A drone's leg actuator has to hang just outside the edge of the centre board, and this part joins the two. Measure from the leg's hinge line, with outboard positive. The actuator's flat top takes four M3 screws at 0 and 11 mm, each 11.5 mm to either side of the middle. The board above has four M2.5 bolts at -29 and -11 mm, each 11 mm to either side. Beyond 17 mm the actuator's barrel rises above its own mounting face. The worst load is a 27 N sideways push at the skid, 231 mm below the board, which makes 6.2 N m. It must be light and live outdoors; we build 4,000 a year.

All the screws run the same way and both neighbours are flat, so a flat plate does the job. It is laser-cut from 7075-T6, tumbled and anodised.

It measures 50 x 32 mm and runs from -34 to 16 mm, which stops it short of the rising barrel. The corners have a 4 mm radius.

The load settles the thickness. At the outer row of board bolts, two 2.9 mm holes leave 26.2 mm of width. At 3 mm thick that section has 39 mm³, so 6.2 N m gives about 160 MPa, roughly a third of this alloy's yield. A softer sheet alloy would have little margin there.

The holes are plain clearance: 3.4 mm for the actuator and 2.9 mm for the board.

CAD program (OpenSCAD, mm):

```openscad
// Locating plate.

$fn = 96;

CLEAR_M25 = 2.9;
CLEAR_M3 = 3.4;
HINGE_Y = 109;
LOCATING_T = 3;
RETRACT_SCREWS = [for (x = [0, 11], y = [-11.5, 11.5]) [x, y]];
CLAMP_AT = [36.5, 98];
CLAMP_PITCH = 22;
LOCATING_AT = 80;

eps = 0.01;


// A hole up through the plate.
module hole(d) {
    translate([0, 0, -eps])
        cylinder(d = d, h = LOCATING_T + 2 * eps);
}


// About the leg's hinge, x outward.
module locating_plate() {
    x0 = LOCATING_AT - HINGE_Y - 5;

    difference() {
        linear_extrude(LOCATING_T)
            offset(r = 4) offset(delta = -4)
                translate([x0, -16])
                    square([16 - x0, 32]);

        for (p = RETRACT_SCREWS)
            translate(p)
                hole(CLEAR_M3);

        for (r = [LOCATING_AT, CLAMP_AT[1]], v = [-1, 1])
            translate([r - HINGE_Y, v * CLAMP_PITCH / 2])
                hole(CLEAR_M25);
    }
}


locating_plate();
```
